This moving contact joins the two jaws of one pole in a 230 V, 30 A switch. A hinged cover carries it on a moulded carrier.

Datum: the carrier's M4 clearance hole at its face, cover shut. X runs away from the hinge, Y to its left seen from outside, depth into the box.

- Carrier pegs: 4.8 mm diameter, at X ±12.
- Hinge axis: along Y, at X −213.3, 27.8 mm behind the face.
- Jaws: centred at X −16.5 and 9.5, Y 14; 17 mm long. Mouths 7 mm wide at depth 19.4, throats 0.2 mm at 29.1. Each leaf presses 22 N when pushed back 1.4 mm.
- Hood over the farther jaw: face at depth 11, slot 22 x 6 mm centred at X 12, Y 14.
- Shut: reach 8 mm past the throats. Open 9.5°: 12 mm of air.
- Duty: breaks a running 2.2 kW motor; faults to 10 kA; dry air, 40 °C.
- Quantity: 9,000 a year.

A rigid fork bridges both jaws and needs no flexible lead. It is blanked from 3 mm copper, which pushes each leaf back (3 − 0.2)/2 = 1.4 mm, as its 22 N requires. The prongs are 12 mm wide at 26 mm pitch. Square to their lean they have 35 mm², so 30 A gives 0.86 A/mm².

The tips travel on an arc, so the prongs lean 7 mm toward the hinge over 29 mm. Upright, the farther tip would cross the hood's face at X 13 to 25 and hit the slot's end at 23.

At 38 mm deep, the tips pass the throats by 8.9 mm and leave about 14 mm of air at 9.5°. The bridge is 9 mm deep and clears the hood by 2 mm.

Two 5 mm holes in the bent foot fit the pegs and stop it turning. Bevels ground on both sides leave a 0.8 mm edge to spread the jaws. Silver plating keeps the contacts from oxidising like bare copper. Motor breaking and the 10 kA fault are to be tested.

The part in build123d (millimetres):

```python
"""Switch blade, drawn from its tips up. In the brief's terms X = x, Y = 15.5 - z and depth = 38 - y."""

from math import radians, tan
from build123d import *

M4_CLEAR = 4.5
JAW_X = 194.5
LINE_JAW_X = 220.5
BLADE_T, BLADE_H, BRIDGE, BEVEL, BEVEL_ANGLE = 3, 38, 9, 1.1, 15
PRONG_W, PRONG_PITCH, PRONG_RAKE = 12, LINE_JAW_X - JAW_X, 7  # the prongs lean along their way round the hinge
BLADE_FOOT = 16
BLADE_SCREW_Y = -14
PEG_HOLE = 5
PEG_PITCH = 24


def bent(t, first, bends, both=False):
    """Section of a bent strip that starts along +x and lies on y = 0; both: with its mirror image."""
    with BuildSketch() as section:
        with BuildLine():
            run = Line((0, 0), (first, 0))
            for angle, radius, straight in bends:
                run = JernArc(run @ 1, run % 1, radius + t * (angle > 0), angle)
                run = Line(run @ 1, run @ 1 + (run % 1) * straight)
            offset(amount=t, side=Side.LEFT)
        make_face()
        if both:
            mirror(about=Plane.YZ)
    return section.sketch


def sheared_corners(part, t):
    """The edges that run through the thickness of a bent strip."""
    return part.edges().filter_by(lambda e: abs(e.length - t) < 0.001)


def blade_blank():
    """A fork that bridges the two jaws of a pole; its tips lie on y = 0."""
    t, root, half = BLADE_T, BLADE_H - BRIDGE, PRONG_W / 2
    with BuildPart() as blank:
        with BuildSketch(Plane.YZ), Locations((root, 0)):
            add(bent(t, BRIDGE - 2 * t, [(90, t, BLADE_FOOT)]))
        extrude(amount=PRONG_PITCH / 2 + half, both=True)
        with BuildSketch(), GridLocations(PRONG_PITCH, 0, 2, 1):
            Polygon((-half - PRONG_RAKE, 0), (half - PRONG_RAKE, 0), (half, root), (-half, root), align=None)
        extrude(amount=t)
        fillet(sheared_corners(blank, t).filter_by(lambda e: not root < e.center().Y < BLADE_H - t), 2)
        with Locations(Plane.XZ.offset(-BLADE_H)), Locations((0, t / 2 - BLADE_SCREW_Y)):
            Hole(M4_CLEAR / 2)
            with GridLocations(PEG_PITCH, 0, 2, 1):
                Hole(PEG_HOLE / 2)
    return blank.part


run = BEVEL / tan(radians(BEVEL_ANGLE))
with BuildPart() as blade:
    add(blade_blank())
    with BuildSketch(Plane.YZ):
        Polygon((0, 0), (run, 0), (0, BEVEL), align=None)
        Polygon((0, BLADE_T), (0, BLADE_T - BEVEL), (run, BLADE_T), align=None)
    extrude(amount=2 * PRONG_PITCH, both=True, mode=Mode.SUBTRACT)

result = blade.part
```
